This is the upper of two handles that turn on each other at their noses and squeeze a pair of snips blades shut. Datum: the handle pivot, x back along the handle, y outward.

- Pivot: a 6.28 mm shank at (0, 0), through the lower handle's nose, 12.7 mm wide, which must sit inside this one.
- Blade: an eye 12.6 mm wide on a 6.28 mm pin at (33.7, 9.5). The pin's far end, 5.1 mm thick, gets riveted. Outside the eye the blade's shoulder reaches back to x = 28.
- Closing stop: the lower handle's edge arrives at y = 0.7, from x = 38 to 44.
- Opening stop: the lower handle offers an edge from (-1, -15) to (-1.5, -12.5), 6.5 to 8 mm from the middle plane on the riveted side.
- A plastic grip slides on from behind, over x = 60 to 180, and must stay on.
- Hand force: 350 N at x = 120.

200,000 a year, for damp sites.

The nose and the blade's eye both have to sit between two walls, so a folded channel suits. It is C45 sheet of 1.5 mm, cut and folded in a progressive die, drilled in line, tempered and painted.

At 16 mm wide it is 13 mm inside, which leaves the nose 0.3 mm. The back begins at x = 29, clear of the blade's shoulder. Ahead of it only the two cheeks work, about 16 mm high. The pivot carries some 1030 N, so the stress there is 1030 × 28/128 = 225 MPa.

The cheeks' inner edges are flat from x = 38 to 44 for the closing stop. On the riveted side the nose grows a spur that meets the lower handle's edge at full opening. That cheek's pin hole is 5.1 mm, so the pin's shoulder can seat on it.

The channel ends at x = 155, inside the grip. A 0.7 mm barb on each cheek's edge at x = 110 holds the grip. A 2 mm slit runs along the back.

The part in CadQuery (millimetres):

```python
"""Upper handle."""

import math

import cadquery as cq

PIN_X, PIN_Y = 32.5, 13
SHUT, OPEN = -14, 16  # swing of the handles from half open
PIN_HOLE = 6.4
RIVET_HOLE = 5.1
SPLAY, SHEET, BEND_R, WIDTH = 6, 1.5, 2.5, 16
BACK_X, BACK_Y = 29, 18.5  # each back begins clear of its tang's forged shoulder, even when fully open
CHEEK_Y = BACK_Y - SHEET - BEND_R
CURL_X, CURL = 15, 60  # a cheek's outer edge enters the bend here, and runs so many degrees round it
SEAM, SEAM_W = (BACK_X + 4, 58), 2  # a slit along the upper back
UPPER_NOSE = [(-8.5, 9.5, 8.5), (-8.5, -7, 7.5), (3, -9, 6), (14, 1, 10)]
LOWER_NOSE = [(6.3, 14, 1), (2, 8.5, 1), (-8, 7, 7), (-8, -8, 7.5), (4, -8, 8), (14, 0.2, 2), (21, 1, 10)]
SHUT_STOP = (38, 44)
SPUR, SPUR_R = [(-10.5, -9, 8), (-6.5, -15, 3)], (1, 1.8)
TAIL = [(65, 5.7, 40), (103, 11.5, 20), (110, 11.7, 0.2)]
UPPER_END = 155
END_Y = 12.6
BARB = 0.7
BARB_L = 6


def turned(x, y, angle):
    """A point turned about the origin."""
    c, s = math.cos(math.radians(angle)), math.sin(math.radians(angle))
    return x * c - y * s, x * s + y * c


HANDLE_PIN = turned(PIN_X, PIN_Y, -SPLAY)
STOP_LAND = [(*turned(x, 0, -SPLAY - SHUT / 2), 10) for x in SHUT_STOP]
SPUR_NOSE = [UPPER_NOSE[0], *SPUR, *((*turned(x, -y, -2 * SPLAY - OPEN), r) for (x, y, _), r in zip(LOWER_NOSE, SPUR_R)),
             *UPPER_NOSE[2:]]


def outline(corners, z):
    """A closed outline at height z, its corners (x, y, radius) rounded; the first and last stay sharp."""
    sketch = cq.Workplane("XY", origin=(0, 0, z)).moveTo(*corners[0][:2])
    for before, corner, after in zip(corners, corners[1:], corners[2:]):
        r = corner[2]
        p = cq.Vector(*corner[:2], 0)
        u = (cq.Vector(*before[:2], 0) - p).normalized()
        v = (cq.Vector(*after[:2], 0) - p).normalized()
        half = u.getAngle(v) / 2
        start = p + u * (r / math.tan(half))
        middle = p + (u + v).normalized() * (r / math.sin(half) - r)
        end = p + v * (r / math.tan(half))
        sketch = sketch.lineTo(start.x, start.y).threePointArc((middle.x, middle.y), (end.x, end.y))
    return sketch.lineTo(*corners[-1][:2]).close()


def cheek(nose, end):
    x, y, r = TAIL[-1]
    barb = [(x, y - BARB, r), (x + BARB_L, y + (END_Y - y) * BARB_L / (end - x), SHEET)]
    return [(CURL_X, CHEEK_Y, 0), *nose, *STOP_LAND, *TAIL, *barb, (end, END_Y, SHEET), (end, CHEEK_Y, 0)]


def half_back(end):
    """Half of a channel's back, with its bend."""
    bend_z = WIDTH / 2 - SHEET - BEND_R
    bend = cq.Workplane("YZ", origin=(CURL_X, CHEEK_Y, bend_z))
    outer, diagonal = BEND_R + SHEET, math.sqrt(0.5)
    quarter = (
        bend.moveTo(BEND_R, 0)
        .lineTo(outer, 0)
        .threePointArc((outer * diagonal, outer * diagonal), (0, outer))
        .lineTo(0, BEND_R)
        .threePointArc((BEND_R * diagonal, BEND_R * diagonal), (BEND_R, 0))
        .close()
        .extrude(end - CURL_X)
    )
    scrap = bend.moveTo(WIDTH / 4, 0).rect(WIDTH / 2, WIDTH).twistExtrude(BACK_X - CURL_X, -CURL)
    flat = cq.Workplane("XY", origin=(BACK_X, BACK_Y - SHEET, 0)).box(end - BACK_X, SHEET, bend_z, centered=False)
    return quarter.cut(scrap).union(flat)


half = half_back(UPPER_END)
part = half.union(half.mirror("XY"))
for side, nose in ((1, UPPER_NOSE), (-1, SPUR_NOSE)):
    part = part.union(outline(cheek(nose, UPPER_END), side * WIDTH / 2).extrude(-side * SHEET))

seam = (
    cq.Workplane("XZ", origin=(sum(SEAM) / 2, BACK_Y, 0))
    .slot2D(SEAM[1] - SEAM[0] + SEAM_W, SEAM_W)
    .extrude(SHEET, both=True)
)
part = part.cut(seam)
part = part.cut(cq.Workplane("XY").circle(PIN_HOLE / 2).extrude(WIDTH, both=True))

# the near cheek takes a tang pin's shank, the far one its riveted end
part = part.cut(cq.Workplane("XY").moveTo(*HANDLE_PIN).circle(PIN_HOLE / 2).extrude(WIDTH))
part = part.cut(cq.Workplane("XY").moveTo(*HANDLE_PIN).circle(RIVET_HOLE / 2).extrude(-WIDTH))

result = part
```
